Four rail blocks carry a robot's sliding arm above its carriage plate, and each needs something beneath it so that a hose cover 27 mm high, fixed to the plate, passes under the arm. The block's steel body is 48 mm wide and 58 mm long, with M6 threads on a 35 mm square; two of the four are pushed sideways against pins that stand on the plate and touch their flanks, and the arm's lowest parts hang 16.5 mm above the block's mounting face. Each place carries up to 3 kN down or 2 kN up, all four on a carriage must be equally high, and 480 are used a year.

The cover asks for more than 27 − 16.5 = 10.5 mm of height. I choose 14 mm, which leaves 3.5 mm of air.

Each riser is a small S235 plate, laser-cut from 15 mm stock and ground on both faces. The four for one carriage are ground together, so they come out alike and don't twist the rails. Pressure is only 3,000/(47 × 58) = 1.1 MPa, so mild steel is ample.

The plate is 58 mm long like the block's body but 47 mm wide, 0.5 mm short of the block on each side. The pins therefore touch the block and never the riser. Four 6.6 mm holes on the 35 mm square let the block's M6 screws pass right through. Blackening protects the faces without adding a layer of paint to their height.

The model, in build123d:

```python
"""Block riser."""

from collections import namedtuple
from build123d import *

UP = (0, 0, 1)
Guide = namedtuple("Guide", "rail_w rail_h waist pitch screw hole head sink height gap block_w block_l steel_l holes deep")


def grid(xs, ys):
    return [(x, y) for x in xs for y in ys]


def shifted(points, *offsets):
    return [(x + dx, y + dy) for dx, dy in offsets for x, y in points]


def pair(half, middle=0):
    return (middle - half, middle + half)


CLEAR = {3: 3.4, 4: 4.5, 5: 5.5, 6: 6.6, 8: 9, 10: 11, 12: 13.5, 16: 18}
GRIND = 0.5  # what grinding takes off a face
GUIDE_25 = Guide(23, 22, 16.6, 60, 6, 7, 11, 9, 40, 5.5, 48, 84, 58, 35, 8)  # profile rail size 25
RISER_T = 15 - 2 * GRIND  # under each Y block, so that the lines' tunnel passes under the rails
HANGING = (Align.CENTER, Align.CENTER, Align.MAX)
MIDDLE = [(0, 0)]


def spots(way, level, points):
    """Places on the face that looks along way at that level; points give the two other coordinates."""
    k = [abs(v) for v in way].index(1)
    return [Plane((*p[:k], level, *p[k:]), z_dir=way).location for p in points]


def holes(way, level, points, d, depth):
    with Locations(*spots(way, level, points)):
        Cylinder(d / 2, depth, align=HANGING, mode=Mode.SUBTRACT)


def block_holes(guide, blocks):
    return shifted(grid(pair(guide.holes / 2), pair(guide.holes / 2)), *blocks)


w = GUIDE_25.block_w - 1
d = GUIDE_25.steel_l
t = RISER_T
points = block_holes(GUIDE_25, MIDDLE)
hole = CLEAR[6]
window = None
corner = 2

with BuildPart() as plate:
    with BuildSketch():
        RectangleRounded(w, d, corner)
        if window:
            RectangleRounded(*window, 12, mode=Mode.SUBTRACT)
    extrude(amount=t)
    if points:
        holes(UP, t, points, hole, t)

result = plate.part
```
